Two closed eyes have to be joined for good, and both must still swing. One belongs to a screw: a ring of 16 mm round bar with a 26 mm hole. The other belongs to a grab hook: a 20 mm hole, with a rim 10.5 mm deep and 13 mm thick.

The joint carries 24 kN in daily use and 48 kN at proof, and must not break below 72 kN. It hangs on the outside of a truck in salt and rain, and gets knocked about. Hook and screw reach you in soft, hardenable alloy steel. They can go through heat treatment after you have joined them, at a temper of 500 °C.

There are two such joints in each product, which makes 100,000 a year.

With both eyes closed, the joining piece has to be closed through them. A shackle would do it, but its pin can be lost. A welded link cannot come apart, and takes only bar, bending and one weld.

The bar is 13 mm, which leaves 7 mm of play in the hook's hole. Mean stress is 24,000 / (2 × 133) = 90 MPa. Bending at the rounded ends adds far more, so the link must be hardened. Boron steel 23MnB4 bends and butt welds soft, then quenches and tempers together with hook and screw.

Inside, the link is 18 mm wide, 2 mm over the screw's eye. The bend's inner radius of 9 mm is well over half the bar. Outside it is 95 mm long.

The weld sits on a straight leg, away from the bent ends. Its ridge is 14.5 mm across: it passes the hook's hole, and still leaves 17.25 mm beside the 16 mm eye.

The model, in FreeCAD:

```python
"""Link."""

import FreeCAD as App
import Part
from FreeCAD import Vector

LINK_BAR, LINK_R, LINK_STRAIGHT = 13, 15.5, 51
WELD_D, WELD_W = 14.5, 6

X, Z = Vector(1, 0, 0), Vector(0, 0, 1)

bars = [
    Part.makeCylinder(LINK_BAR / 2, LINK_STRAIGHT, Vector(-LINK_STRAIGHT / 2, y, 0), X)
    for y in (-LINK_R, LINK_R)
]
half_ring = Part.makeTorus(LINK_R, LINK_BAR / 2, Vector(0, 0, 0), Z, 0, 360, 180)
bends = [
    half_ring.rotated(Vector(0, 0, 0), Z, -side * 90).translated(
        Vector(side * LINK_STRAIGHT / 2, 0, 0)
    )
    for side in (-1, 1)
]
link = bars[0].multiFuse([bars[1]] + bends)

# the ridge of the butt weld
ends = [Vector(x, LINK_R + LINK_BAR / 2 - 0.5, 0) for x in (-WELD_W / 2, WELD_W / 2)]
profile = Part.Wire([
    Part.Arc(ends[0], Vector(0, LINK_R + WELD_D / 2, 0), ends[1]).toShape(),
    Part.LineSegment(ends[1], ends[0]).toShape(),
])
weld = Part.Face(profile).revolve(Vector(0, LINK_R, 0), X, 360)

result = link.fuse(weld).removeSplitter()
Part.show(result)
```
